The wrist of a small arm turns ±90° on a 6803 ball bearing (17 x 26 x 5 mm), which must take up to 0.35 N m from the overhanging hand so that the servo behind it gives only torque. The housing for its outer ring is screwed to the arm's flat end, which has pilot holes for 2.5 mm screws 15 mm apart across and 32 mm apart upright, centred on the servo's axis to within a printed part's accuracy only; the bearing has to run true to that axis all the same. The turning bracket begins 7.6 mm in front of the arm's end, but for a neck up to 19.5 mm thick that reaches back through the housing into the inner ring, and sweeps round the housing outside a radius of 22.3 mm; one a year, in damp air.

Printed holes will not put the bearing exactly on the servo's axis, so the housing is a separate part that can settle. Its 3.1 mm holes give the 2.5 mm screws 0.3 mm of play all round; they are tightened once the wrist turns freely.

PETG is strong enough. The 0.35 N m over 32 mm is 11 N, shared by two screws. A printed bore is not round enough for a bearing, so the seat is bored afterwards to 25.94 mm, a light press for the 26 mm ring. It is 5.1 mm deep and opens toward the arm. A 1.5 mm shoulder with a 23 mm bore keeps the ring in at the front.

The body is a 32 mm disc, which leaves 3 mm round the seat, joined to a 23 x 40 mm plate for the screws. Its rounded corners reach a radius of 21.7 mm. At 6.6 mm thick with sunk screw heads, it stays 1 mm clear of the bracket in front; where the bracket sweeps round the corners, 0.6 mm is left.

The part in build123d (millimetres):

```python
"""Roll housing. Holds the bearing that carries the wrist. Its screws have play, so that it settles on the roll servo's axis before they are tightened.
The face on the arm's end lies at z = 0; z points forward and y up."""

from build123d import *

LEAD_IN = 0.5
ROLL_RINGS = (19.9, 23)
ROLL_SEAT_D = 25.94
HOUSING_D, HOUSING_T, HOUSING_SEAT, HOUSING_PITCH, HOUSING_EAR, HOUSING_GRIP = 32, 6.6, 5.1, (15, 32), 4, 4.5
X, Y, Z = Vector(1, 0, 0), Vector(0, 1, 0), Vector(0, 0, 1)
DOWN = (Align.CENTER, Align.CENTER, Align.MAX)


def at(point, z=Z, x=None):
    """A place whose z points the given way."""
    return Location(Plane(origin=point, z_dir=z, x_dir=x or (Y if abs(z.X) > 0.9 else X)))


def grid(pitch, centre=(0, 0)):
    return [(centre[0] + i * pitch[0] / 2, centre[1] + j * pitch[1] / 2) for i in (-1, 1) for j in (-1, 1)]


def holes(places, d, depth, start=0):
    """Holes along the shanks of the screws at these places, from start to depth under their heads."""
    with Locations(*[place * Pos(0, 0, -start) for place in places]):
        Cylinder(d / 2, depth - start, align=DOWN, mode=Mode.SUBTRACT)


def mouth(place, d):
    """The lead-in of a round pocket that opens toward the place's z."""
    with Locations(place):
        Cone(d / 2 - 0.1, d / 2 + LEAD_IN, LEAD_IN + 0.1, align=DOWN, mode=Mode.SUBTRACT)


HOUSING_HOLES = [Pos(x, y, HOUSING_GRIP) for x, y in grid(HOUSING_PITCH)]


def housing_outline():
    with BuildSketch() as outline:
        Circle(HOUSING_D / 2)
        RectangleRounded(*[pitch + 2 * HOUSING_EAR for pitch in HOUSING_PITCH], HOUSING_EAR)
    return outline.sketch


with BuildPart() as housing:
    extrude(housing_outline(), amount=HOUSING_T, dir=Z)
    holes([at((0, 0, 0), -Z)], ROLL_SEAT_D, HOUSING_SEAT)
    holes([at((0, 0, 0), -Z)], ROLL_RINGS[1], HOUSING_T)
    mouth(at((0, 0, 0), -Z), ROLL_SEAT_D)
    holes(HOUSING_HOLES, 3.1, HOUSING_GRIP)
    holes(HOUSING_HOLES, 5.4, 0, -HOUSING_T)

result = housing.part
```
